- One of two side plates that guide the outer part of a finger about its middle joint, in a hand exoskeleton. 600 a year.
- Datum: the middle joint's centre, x to the fingertip, y up.
- Clamps against the side of a rail that spans y = 15 to 20.5. Two M2 screws at (−38, 17.75) and (−29, 17.75) come from the opposite plate and must find their thread here.
- Three ball bearings, 6 mm in diameter and 2.3 mm wide, run in it: radius 32.5 at 131° and 118°, radius 24.7 at 122°. They turn 65° toward the fingertip, with a positive stop at both ends.
- Cross pieces at (−20.5, 34.5) and (21, 34.5) are held by M2 screws from outside.
- A strap holder seats against the rail at y = 15 and must not touch this plate.
- The knuckle's guide lies right behind, in the same plane, and must not be touched. At the shortest finger setting, 41 mm from knuckle to middle joint, its front edge runs from (−31.2, 20.9) through (−23.3, 31) to (−24.3, 48.4), with the first two corners rounded by 3 and 4 mm.
- One bearing can press with 74 N.

A flat plate with two arc slots does the whole job. It is milled, because the bearings need a smooth track of even width, and it is 7075-T6 because little metal is left beside the slots. Hard anodising protects the tracks.

The plate is 2.2 mm thick, nearly the bearings' full width. The slots are 6.06 mm wide and end 0.7° past the travel, so their ends are the stops. Between the two slots remains a rib of 1.7 mm, with 1.8 mm inside the inner one and 2.0 mm above the outer one. These ribs are the weak spot, and their stiffness under 74 N is to be tested.

The tail lies along the rail. Its lower edge is at y = 15.1, so the strap holder bears on the rail alone. The two rail holes are tapped M2, which saves nuts beside the next finger. The cross-piece holes are 2.1 mm, for clearance. The rear edge follows the knuckle's guide and clears it by 0.3 mm at the shortest setting, so no metal can be added there.

CAD program (CadQuery, mm):

```python
"""Lower cheek."""

import math
import cadquery as cq

PIP_RANGE = 65
TRACK_PLAY, OVERRUN = 0.06, 0.7  # the arc slots are so much wider than their rollers; their ends are the hard stops, so many degrees past the range
PIP_TRACKS = ((32.5, (131, 118)), (24.7, (122,)))
CHEEK_RIM = 19.9
CHEEK = 2.2
BEARING_D = 6
FRONT_TIP = (21, 34.5)
CRANK_HUB = (-20.5, 34.5)
SEAT_Y, RAIL_H = 15, 5.5  # underside and height of the finger-length rail
LUG_Y = SEAT_Y + RAIL_H / 2
RAIL_SCREWS = (-38, -29)


def polar(r, angle):
    return r * math.cos(math.radians(angle)), r * math.sin(math.radians(angle))


def plate(thickness, *corners):
    """A plate, centred on XY, inside corners (x, y, radius)."""
    body = (
        cq.Workplane("XY", origin=(0, 0, -thickness / 2))
        .polyline([(x, y) for x, y, _ in corners])
        .close()
        .extrude(thickness)
    )
    for x, y, radius in corners:
        body = body.edges(cq.selectors.NearestToPointSelector((x, y, 0))).fillet(radius)
    return body


def arch(r, start, end):
    """The corner whose fillet is an arc about the joint."""
    return *polar(r / math.cos(math.radians(end - start) / 2), (start + end) / 2), r


def track(r, angles, travel, roller):
    """An arc slot for its rollers over the whole travel."""
    start, end = angles[-1] - travel - OVERRUN, angles[0] + OVERRUN
    middle = (start + end) / 2
    inner, outer = r - (roller + TRACK_PLAY) / 2, r + (roller + TRACK_PLAY) / 2
    return (
        cq.Workplane("XY")
        .moveTo(*polar(outer, start))
        .threePointArc(polar(outer, middle), polar(outer, end))
        .tangentArcPoint(polar(inner, end), relative=False)
        .threePointArc(polar(inner, middle), polar(inner, start))
        .tangentArcPoint(polar(outer, start), relative=False)
        .close()
        .extrude(CHEEK, both=True)
    )


def cheek_side():
    low, tail = SEAT_Y + 0.1, RAIL_SCREWS[0] - 2.8
    return plate(CHEEK, (tail, low, 2), (-13.4, low, 3), arch(CHEEK_RIM, 122, 60), (14.6, 14.5, 4.5), (26, 24, 4), (23.6, 37.5, 3),
                 (-22.9, 37.5, 2.6), (-22.9, 31.2, 6), (-30, 20.5, 2), (tail, 20.5, 2))


hole = 2

part = cheek_side()
for r, angles in PIP_TRACKS:
    part = part.cut(track(r, angles, PIP_RANGE, BEARING_D))

result = (
    part.faces(">Z").workplane(origin=(0, 0, 0))
    .pushPoints([CRANK_HUB, FRONT_TIP])
    .hole(2 * 1.05)
    .faces(">Z").workplane(origin=(0, 0, 0))
    .pushPoints([(x, LUG_Y) for x in RAIL_SCREWS])
    .hole(hole)
)
```
